Rubber flaps close the front and rear of a sweeper's roller chamber, and each needs a clamp that holds its upper edge to a sheet-steel wall. The chamber is 684 mm wide between its side plates, five M5 screws stand in one row at 0, ±140 and ±280 mm from the middle, and the rubber ends 13 mm above that row. Wet grit flies about, hands reach in when a flap is changed, and a jammed can may drag the rubber away from the wall with 100 N between two screws; 200 clamps are needed a year.

Screw heads alone would let the rubber tear out round its holes, so one strip presses along nearly the whole edge. It is 676 mm long, which leaves 4 mm to each side plate, and 20 mm wide, so it stays 3 mm inside the rubber's upper edge.

A pull of 100 N midway between screws 140 mm apart gives 100 × 140 / 8 = 1.75 N m. At a screw hole 14.5 mm of the 2 mm strip's width is left, so the stress there is about 180 MPa, still under S235's yield.

The strip is laser-cut with five 5.5 mm holes and 3 mm corners. Its edges are broken for the hands that change the flap, and it is zinc plated because grit would soon wear paint off it.

The part in CadQuery (millimetres):

```python
"""Cross strip."""

import cadquery as cq

CLEAR = {3: 3.4, 4: 4.5, 5: 5.5, 6: 6.6, 8: 9, 10: 11, 12: 13.5}  # clearance holes

RAIL_X = 365
INNER = RAIL_X - 20
BAY = INNER - 3  # half width between the side plates
FLAP_PITCH = (-280, -140, 0, 140, 280)

length = 2 * BAY - 8
points = FLAP_PITCH

result = (
    cq.Workplane("XY")
    .box(length, 20, 2, centered=(True, True, False))
    .edges("|Z")
    .fillet(3)
    .faces(">Z")
    .workplane(origin=(0, 0, 0))
    .pushPoints([(x, 0) for x in points])
    .hole(CLEAR[5])
)
```
